- Holds the air filter regulator of a glue dispenser beside its conveyor rail.
- Datum: the rail's outer face, on the centreline of its lower slot, in mm.
- Rail: slot mouth 6.2 wide, for M6 slot nuts. The rail's underside is 17 below the datum.
- Regulator: upright, its axis 35 out from the rail. The body is 40 square and its top is 20 below the datum, so that an air tube can pass under the rail.
- On the body stands a threaded neck, 30 across and 12 high, with a ring nut 35 across and 9 high. Above that is a knob 28 across.
- Load: regulator, valve and fittings weigh about 0.6 kg. Allow 100 N up or down at the neck when the air hose is coupled.
- Indoors, in a packing room.
- 12 pieces a year.

The regulator already has a neck and a ring nut for panel mounting, so the bracket only has to offer it a shelf with a hole. An angle with one bend does that, laser cut from S235 and painted.

The sheet is 3 thick. With the 9 mm nut this uses the neck's 12 exactly, so the nut keeps all its thread. The hole is 30.5, and the shelf's round nose leaves 5.75 of sheet round it.

The weakest section lies across the upright's two holes, 36.8 wide. An upward hand load of 100 N acts 33.5 from its middle: 3,350 N mm on 36.8 × 3² / 6 = 55 mm³ is 61 MPa, far below S235's yield of 235.

The upright rises 31 from the shelf's underside. Two 6.6 holes, 32 apart, lie 20 up, on the rail's slot. The screw heads stay clear of the bend and the ring nut.

The model, in FreeCAD:

```python
"""Regulator bracket. Its heel is the origin: one leg stands on the rail, the other reaches out along y."""

import math

import FreeCAD as App
import Part
from FreeCAD import Vector

GRID = 30
FOOT_BAR_Z = 113
LEG_Z, LEG_L = FOOT_BAR_Z + GRID / 2, 600
RAIL_H = 70
RAIL_SLOT = 18
AXIS_Z = LEG_Z + LEG_L + RAIL_H / 2
LOWER_SLOT = AXIS_Z - RAIL_SLOT
REGULATOR_OFF = 35
REGULATOR_Z = 705
REGULATOR_W = 40
REGULATOR_NECK = 30
BRACKET_W, BRACKET_T, BRACKET_H, BRACKET_L, BRACKET_HOLES = 50, 3, 31, 56, 32
CLEAR = {3: 3.4, 4: 4.5, 5: 5.5, 6: 6.6, 8: 9}
Y = Vector(0, 1, 0)


def about(size):
    return -size / 2, size / 2


def angle_section(a, b, t):
    """Sheet folded to an L with an inside radius of t: its heel at the origin, its legs along y and z."""
    r = 2 * t
    outer = r - r * math.sqrt(0.5)
    inner = r - t * math.sqrt(0.5)
    leg = Part.makePolygon([Vector(0, r, t), Vector(0, a, t), Vector(0, a, 0), Vector(0, r, 0)])
    heel = Part.Arc(Vector(0, r, 0), Vector(0, outer, outer), Vector(0, 0, r)).toShape()
    upright = Part.makePolygon([Vector(0, 0, r), Vector(0, 0, b), Vector(0, t, b), Vector(0, t, r)])
    inside = Part.Arc(Vector(0, t, r), Vector(0, inner, inner), Vector(0, r, t)).toShape()
    return Part.Face(Part.Wire(leg.Edges + [heel] + upright.Edges + [inside]))


# The long leg starts 1 mm over length: the round nose trims it to BRACKET_L
section = angle_section(BRACKET_L + 1, BRACKET_H, BRACKET_T)
bracket = section.translated(Vector(-BRACKET_W / 2, 0, 0)).extrude(Vector(BRACKET_W, 0, 0))
corners = [
    e for e in bracket.Edges
    if e.CenterOfMass.z > BRACKET_H - 0.01 and abs(e.CenterOfMass.x) > BRACKET_W / 2 - 0.01
]
bracket = bracket.makeFillet(3, corners)

nose = BRACKET_L - REGULATOR_OFF
sides = Part.makePolygon([
    Vector(-nose, REGULATOR_OFF, 0),
    Vector(-BRACKET_W / 2, 12, 0),
    Vector(-BRACKET_W / 2, 0, 0),
    Vector(BRACKET_W / 2, 0, 0),
    Vector(BRACKET_W / 2, 12, 0),
    Vector(nose, REGULATOR_OFF, 0),
])
tip = Part.Arc(
    Vector(nose, REGULATOR_OFF, 0), Vector(0, BRACKET_L, 0), Vector(-nose, REGULATOR_OFF, 0)
).toShape()
outline = Part.Face(Part.Wire(sides.Edges + [tip]))
bracket = bracket.common(outline.extrude(Vector(0, 0, BRACKET_H)))

bracket = bracket.cut(Part.makeCylinder(REGULATOR_NECK / 2 + 0.25, BRACKET_H, Vector(0, REGULATOR_OFF, 0)))
for x in about(BRACKET_HOLES):
    hole = Vector(x, 0, LOWER_SLOT - REGULATOR_Z - REGULATOR_W / 2)
    bracket = bracket.cut(Part.makeCylinder(CLEAR[6] / 2, BRACKET_T, hole, Y))

result = bracket
Part.show(result)
```
